A drive wheel turns on this fixed hollow spindle, which also holds the ring gear. Datum: its end face on the flange, s = 0, plus outboard.
- Flange: 26.97 mm pilot reaching s = 5.5; six M4 screws on a 36 mm circle from 0 degrees, reaching s = 6.7; a 3 mm dowel at 90 degrees on that circle, 6 mm deep.
- Shield: 55.1 mm bore with a flat 26 mm below the axis, s = 0 to 3.05; the flat must set its angle.
- Two bearings, bore 55, s = 3.5 to 21.5. Their inner rings stand still, must go on by hand and need a stop outboard; seals begin at 60 mm.
- Ring gear: 52 mm outside, s = 7.5 to 23, bonded, with a 2.5 mm key pin 24.3 mm from the axis at 90 degrees.
- A turning cage, 44.5 mm across, ends at s = 8.3; a turning floor lies at s = 23.5.

Loads: 667 N radially at s = 18.25, 223 N sideways at 75 mm radius, 6 N m on the ring. Greased. 1,500 a year.

The journal, the flange's pilot bore and the ring gear's seat must run true to each other, so they are ground in one holding on a turned C45 blank.

The bearings' 55 mm bore and the gear's 52 mm outside leave a tube wall of 1.475 mm. Where it meets the end wall it sees 667 × 10.75 mm + 223 × 75 mm = 23.9 N m. On a section modulus of 3,230 mm³ that is 7 MPa, so the thin wall is ample.

The end wall is 7.5 mm thick, which gives the M4 screws 6.7 mm of thread and clears the cage by 0.8 mm. The journal is 54.98 mm, g6, so the inner rings slide on. A lip 1.5 mm thick and 58.5 mm across stops them without touching the seals. The spindle is 23 mm long and clears the turning floor by 0.5 mm.

A flat 25.9 mm from the axis clocks the shield. It is 3.3 mm long and ends 0.2 mm before the bearing.

The model, in FreeCAD:

```python
"""Ring gear spindle.

Its origin lies in the outboard end, with +Z toward the flange and +Y up, so that s = 23 - z.
"""

import math
import FreeCAD as App
import Part
from FreeCAD import Vector

EDGE, LEAD = 0.3, 0.5                       # broken edge, lead-in chamfer
SLIP = 0.03
PRESS = 0.02
FIRST = 90
JOURNAL_D = 54.98
ABUT_D = 58.5
SHIELD_FLAT = 26
JOURNAL_FLAT, JOURNAL_FLAT_L = SHIELD_FLAT - 0.1, 3.3       # its mate, which ends short of the bearings
RING_D, RING_L = 52, 15.5                   # open at both ends, bonded and keyed in the spindle
KEY_R = 24.3
KEY_D = 2.5
SPINDLE_L, SPINDLE_LIP, WALL_R = 23, 1.5, 0.4       # the lip bears the wheel's side load only, and none of the screws' pull
RING_SEAT_D = RING_D + SLIP
RELIEF_W, RELIEF_DEPTH = 1.1, 0.2           # grinding reliefs
SPINDLE_PCD = 36
SPINDLE_SCREWS = 6
SPINDLE_SCREW = 4
DOWEL_D = 3
PILOT_D = 27


def polar(radius, angle):
    return radius * math.cos(math.radians(angle)), radius * math.sin(math.radians(angle))


def circle_of(radius, count):
    return [polar(radius, k * 360 / count) for k in range(count)]


SPINDLE_HOLES = circle_of(SPINDLE_PCD / 2, SPINDLE_SCREWS)
DOWEL_HOLES = [polar(SPINDLE_PCD / 2, FIRST)]
KEY_HOLES = [polar(KEY_R, FIRST)]


def half_section(*corners):
    """The section of a turned piece, from (diameter, z) corners."""
    points = [Vector(d / 2, 0, z) for d, z in corners]
    return Part.Face(Part.makePolygon(points + points[:1]))


def rims(part, *places):
    """The round edges about the axis at these (diameter, z)."""
    return [e for e in part.Edges if isinstance(e.Curve, Part.Circle)
            and any(abs(2 * e.Curve.Radius - d) < 1e-3 and (e.Curve.Center - Vector(0, 0, z)).Length < 1e-3
                    for d, z in places)]


foot = SPINDLE_L - JOURNAL_FLAT_L
relief_d = JOURNAL_D - 2 * RELIEF_DEPTH
relief_top = SPINDLE_LIP + RELIEF_W

section = half_section((RING_SEAT_D, LEAD), (RING_SEAT_D + 2 * LEAD, 0), (ABUT_D, 0), (ABUT_D, SPINDLE_LIP),
                       (relief_d, SPINDLE_LIP), (relief_d, relief_top), (JOURNAL_D, relief_top),
                       (JOURNAL_D, SPINDLE_L - LEAD), (JOURNAL_D - 2 * LEAD, SPINDLE_L),
                       (PILOT_D + 2 * LEAD, SPINDLE_L), (PILOT_D, SPINDLE_L - LEAD),
                       (PILOT_D, RING_L), (RING_SEAT_D, RING_L))
spindle = section.revolve(Vector(0, 0, 0), Vector(0, 0, 1), 360)
spindle = spindle.makeFillet(WALL_R, rims(spindle, (RING_SEAT_D, RING_L)))

# the flat that clocks the shield, with its lead-in
flat = [Vector(-ABUT_D / 2, y, z) for y, z in (
    (LEAD - JOURNAL_FLAT, SPINDLE_L), (-ABUT_D / 2, SPINDLE_L), (-ABUT_D / 2, foot), (-JOURNAL_FLAT, foot),
    (-JOURNAL_FLAT, SPINDLE_L - LEAD))]
spindle = spindle.cut(Part.Face(Part.makePolygon(flat + flat[:1])).extrude(Vector(ABUT_D, 0, 0)))

for x, y in SPINDLE_HOLES:
    spindle = spindle.cut(Part.makeCylinder(SPINDLE_SCREW / 2, SPINDLE_L, Vector(x, y, 0)))
for d, holes in ((DOWEL_D, DOWEL_HOLES), (KEY_D, KEY_HOLES)):
    sink = d / 2 + EDGE
    for x, y in holes:
        spindle = spindle.cut(Part.makeCylinder((d - PRESS) / 2, SPINDLE_L, Vector(x, y, 0)))
        spindle = spindle.cut(Part.makeCone(0, sink, sink, Vector(x, y, SPINDLE_L - sink)))

result = spindle
Part.show(result)
```
